Users bolt grippers to the last part of a 60 kg robot wrist, at a face to ISO 9409-1-100-6-M8: 125 mm outside, 63 mm recess, six M8 threads and one 8 mm pin hole on a 100 mm circle. It sits on a steel hub, whose end face is the datum: a 62.96 mm spigot stands 3 mm forward, twelve M5 threads lie on a 78 mm circle in three groups of four at 16° pitch, and a 5 mm dowel on that circle stands out by 5.5 mm. When the tilt overruns its lower end, the wrist's fork comes within about 56 mm of the axis at the datum and 63 mm from 4 mm forward. Peak loads are 210 N m of torque and 290 N m of bending, in coolant spray, for 1,500 wrists a year.

The standard fixes the front; the thickness and the back are free. The flange is 12 mm thick, which gives the M8 threads 1.5 diameters of length and leaves a recess 9 mm deep in front of the hub's spigot.

The full 125 mm is kept for only 7 mm. Behind that the edge tapers to 110 mm, so it passes the fork.

Twelve M5 screws sit in counterbores, 9.5 mm wide and 5.5 mm deep, below the tool face. Bending loads the worst one with 2 × 290 N m / (12 × 39 mm) = 1.2 kN. The dowel enters a short slot, so the spigot alone centres the flange and the dowel only sets its angle.

42CrMo4 stands repeated tool changes in its threads. It is turned and drilled, its slot is milled, and it is then nickel plated against coolant, with fits and threads masked to keep their limits. A notch in the rim marks zero.

The part in FreeCAD (millimetres):

```python
"""Tool flange. ISO 9409-1-100-6-M8. The hub's end face lies at z = -123 and forward is -z, so the tool face lies at z = -135."""

import math
import FreeCAD as App
import Part
from FreeCAD import Vector

LEAD_IN = 0.5
PIN_PLAY = 0.02  # a hole that slips over a dowel
METRIC = {3: (0.5, 2.5, 3.4, 5.5, 2.5), 4: (0.7, 3.3, 4.5, 7, 3), 5: (0.8, 4.2, 5.5, 8.5, 4), 6: (1, 5, 6.6, 10, 5), 8: (1.25, 6.8, 9, 13, 6)}


def circle(radius, angles, centre=(0, 0)):
    return [(centre[0] + radius * math.cos(math.radians(a)), centre[1] + radius * math.sin(math.radians(a))) for a in angles]


MARK_D = 3
FLANGE_Z = -135
FLANGE_T = 12
FLANGE_RIM_T = 7
FLANGE_D = 125
FLANGE_BORE = 63
FLANGE_BACK_D = 110
TOOL_HOLES, TOOL_PIN, TOOL_PIN_D = circle(50, range(30, 360, 60)), circle(50, [0]), 8
FLANGE_SCREWS, FLANGE_SCREW_BORE = circle(39, [group + k for group in (60, 180, 300) for k in (-24, -8, 8, 24)]), (9.5, 5.5)
FLANGE_PIN, FLANGE_PIN_SIZE, FLANGE_PIN_DEPTH = circle(39, [0]), (5, 12), 6.5


def contour(*corners):
    """Radius and height round a turned section, from its corners: diameter, height and, where it has one, a chamfer."""
    points = [Vector(c[0] / 2, 0, c[1]) for c in corners]
    out = []
    for k, (corner, here) in enumerate(zip(corners, points)):
        beside = (points[k - 1], points[(k + 1) % len(points)])
        out += [here + (p - here).normalize() * corner[2] for p in beside] if len(corner) > 2 else [here]
    return out


def turn(points):
    section = Part.Face(Part.makePolygon(points + [points[0]]))
    return section.revolve(Vector(0, 0, 0), Vector(0, 0, 1), 360)


def sink(places, d, depth):
    """Round hollows at the places, sunk from the tool face."""
    return [Part.makeCylinder(d / 2, depth + 1, Vector(x, y, FLANGE_Z - 1)) for x, y in places]


def pin_slot(at, d, toward=(0, 0)):
    """A dowel holds its piece against turning only: its hole is drawn out toward the pilot or pin that locates."""
    r = (d + PIN_PLAY) / 2
    h = (d + 0.6) / 2 - r
    slot = Part.Face(Part.Wire([
        Part.LineSegment(Vector(-h, -r, 0), Vector(h, -r, 0)).toShape(),
        Part.Arc(Vector(h, -r, 0), Vector(h + r, 0, 0), Vector(h, r, 0)).toShape(),
        Part.LineSegment(Vector(h, r, 0), Vector(-h, r, 0)).toShape(),
        Part.Arc(Vector(-h, r, 0), Vector(-h - r, 0, 0), Vector(-h, -r, 0)).toShape(),
    ]))
    slot.rotate(Vector(0, 0, 0), Vector(0, 0, 1), math.degrees(math.atan2(at[1] - toward[1], at[0] - toward[0])))
    slot.translate(Vector(at[0], at[1], 0))
    return slot


HUB_FACE = FLANGE_Z + FLANGE_T
THROUGH = FLANGE_T + 1


def tool_flange_contour():
    """Behind the rim its edge tapers toward the hub, to clear the fork when the tilt overruns."""
    return contour((FLANGE_BORE, FLANGE_Z, LEAD_IN), (FLANGE_D, FLANGE_Z, LEAD_IN), (FLANGE_D, FLANGE_Z + FLANGE_RIM_T), (FLANGE_BACK_D, HUB_FACE), (FLANGE_BORE, HUB_FACE, LEAD_IN))


flange = turn(tool_flange_contour())
flange = flange.cut(sink(TOOL_HOLES, 8, THROUGH))
flange = flange.cut(sink(TOOL_PIN, TOOL_PIN_D, THROUGH))
flange = flange.cut(sink(FLANGE_SCREWS, *FLANGE_SCREW_BORE))
flange = flange.cut(sink(FLANGE_SCREWS, METRIC[5][2], THROUGH))
flange = flange.cut(sink([(0, FLANGE_D / 2)], MARK_D, THROUGH))

slot = pin_slot(FLANGE_PIN[0], FLANGE_PIN_SIZE[0])
slot.translate(Vector(0, 0, HUB_FACE - FLANGE_PIN_DEPTH))
flange = flange.cut(slot.extrude(Vector(0, 0, FLANGE_PIN_DEPTH + 1)))

result = flange
Part.show(result)
```
